This part carries a quadcopter's flight controller above its flat frame, and can be built up on the bench first. Datum: craft centre, on the frame's top face; y rearward, mm.

- M3 pan-head screws at (±14, −7.8) and (±14, 37.5) pass through it and the frame into standoffs below.
- The flight controller, 36 square and 1.6 thick, has 3.2 holes on a 30.5 square centred at (0, 13.5). Its underside stands 5 above the frame, so that leads can run beneath.
- M3 columns stand on the board's holes and are screwed from below. Those heads may not touch the frame.
- Leads and capacitors rise through the frame within x ±10, y −4 to 33.
- A battery plug, 10.2 × 5.2, already stands at (−2.5, 40) when this part is lowered.
- Sun and crashes; five needed yearly.

Four bosses set the height. They rise 3 mm from a 2 mm plate, which gives the 5 mm under the board. They are 6 mm across, so they pass the frame screws' 5.6 mm heads by about 0.4 mm.

The column screws come from below and must end flush with the frame. Countersinks of 6.8 mm take their heads: they are 1.7 mm deep, so the 2 mm plate just holds them.

A 20 × 37 mm window lets the leads and capacitors through. Behind it a notch, open at the rear edge, goes over the battery plug with 0.6 mm a side. The bar left between window and notch is 3.8 mm wide and ties the two sides together at the rear.

I print it flat and solid in ASA, with the bosses upward. The outline, 40 × 53 mm, covers all eight screws.

CAD program (build123d, mm):

```python
"""Stack plate."""

from build123d import *

UP = (Align.CENTER, Align.CENTER, Align.MIN)
FLIP = Rot(180, 0, 0)
SIDES = (-1, 1)
LEAD_IN, PLAY = 0.3, 0.3  # play a side where a bought part lies in a printed one
WINDOW_W = 20
WINDOW_FRONT = -4
WINDOW_R = 3
M3_CLEAR = 3.4
M3_SINK = 6.8
POST_X, POST_YS = 14, (-37, -7.8, 37.5)
POSTS = [(side * POST_X, y) for y in POST_YS for side in SIDES]
STACK_PITCH, STACK_Y = 30.5, 13.5
STACK_HOLES = [(a * STACK_PITCH / 2, b * STACK_PITCH / 2) for b in SIDES for a in SIDES]
PLATE_W, PLATE_FRONT, PLATE_REAR, PLATE_T, PLATE_R = 40, -11, 42, 2, 5
BOSS_D, BOSS_H, PLATE_WINDOW_REAR = 6, 3, 33
FC_Z = PLATE_T + BOSS_H
XT_X, XT_Y = -2.5, 40
XT_W = 10.2
XT_H = 5.2

with BuildPart() as plate:
    with BuildSketch():
        with Locations((0, (PLATE_FRONT + PLATE_REAR) / 2)):
            RectangleRounded(PLATE_W, PLATE_REAR - PLATE_FRONT, PLATE_R)
        with Locations((0, (WINDOW_FRONT + PLATE_WINDOW_REAR) / 2)):
            RectangleRounded(WINDOW_W, PLATE_WINDOW_REAR - WINDOW_FRONT, WINDOW_R, mode=Mode.SUBTRACT)
        with Locations((XT_X, XT_Y)):  # the notch goes over the battery plug
            Rectangle(XT_W + 2 * (PLAY + LEAD_IN), XT_H + 2 * (PLAY + LEAD_IN), mode=Mode.SUBTRACT)
    extrude(amount=PLATE_T)
    with Locations(*[(x, y, PLATE_T) for x, y in POSTS[2:]]):
        CounterSinkHole(M3_CLEAR / 2, M3_CLEAR / 2 + LEAD_IN, counter_sink_angle=90)
    with Locations(*[(x, STACK_Y + y, 0) for x, y in STACK_HOLES]):
        Cylinder(BOSS_D / 2, FC_Z, align=UP)
        with Locations(FLIP):
            CounterSinkHole(M3_CLEAR / 2, M3_SINK / 2, counter_sink_angle=90)  # ISO 10642 M3

result = plate.part
```
